A tracked mower carries its track wheels in a folded beam that stands out 136 mm from an upright side plate. This part braces beam to plate and anchors the rod that tensions the track. Datum: the corner where the beam's flat top meets the plate.

- It stands square to both, in a strip of the beam's top between two openings 54 mm apart.
- The tension rod, M10, passes square through it, 65 mm out from the plate and 14 mm above the beam. Its nuts measure 16 mm across flats.
- The rod pushes with up to 1,800 N while the track is tensioned.
- The beam's outer edge is pushed up with 400 N.
- Over two of the four places the sprocket turns, from 56 mm out and no lower than 75 mm above the beam.
- Beam and plate are 4 mm S235, welded.
- Mud and water reach it. 1,600 a year.

The two loads act in different directions: the beam bends the gusset in its own plane, the rod pushes it sideways. A flat plate welded along both edges serves both, and laser-cut 4 mm S235 matches its neighbours.

The foot runs 120 mm out, almost the beam's full width. The upright edge is 94 mm high, because the bending grows towards the plate. Outboard the outline drops to about 30 mm, well below the sprocket. Forty-eight millimetres out, 400 N × 88 mm on a section 32 mm high gives 52 MPa, without help from the beam. Towards the toe the gusset tapers to 6 mm, and there the beam's folded edge must share the load.

The 10.5 mm hole clears the rod. Sideways, 1,800 N × 14 mm is 25 N·m: 82 MPa if the whole 115 mm weld line shares it, and more close to the nuts, so this is to be tested. The corner at the origin is cut off by 5 mm, clear of the weld between beam and plate. Powder coat follows welding.

CAD program (CadQuery, mm):

```python
"""Gusset. Ties beam to side plate, and anchors a tension rod."""

import cadquery as cq

PLATE = 4
SIDE_Y = 330  # outer face of a side plate
BEAM_W = 136
BEAM_Z = 134
SHIM = 2
FORK_W = BEAM_W - PLATE - SHIM
BEAM_Y = SIDE_Y + FORK_W / 2  # middle of forks and axles
GUSSET_H = 94
GUSSET_L = 120
ROD_Z = 148

result = (
    cq.Workplane("XY")
    .polyline([(5, 0), (GUSSET_L, 0), (GUSSET_L, 6), (84, 29), (30, 33), (9, GUSSET_H), (0, GUSSET_H), (0, 5)])
    .close()
    .moveTo(BEAM_Y - SIDE_Y, ROD_Z - BEAM_Z)
    .circle(5.25)
    .extrude(PLATE / 2, both=True)
)

for x, y, radius in [(84, 29, 12), (30, 33, 28), (9, GUSSET_H, 3)]:
    result = result.edges("|Z").edges(cq.selectors.NearestToPointSelector((x, y, 0))).fillet(radius)
```
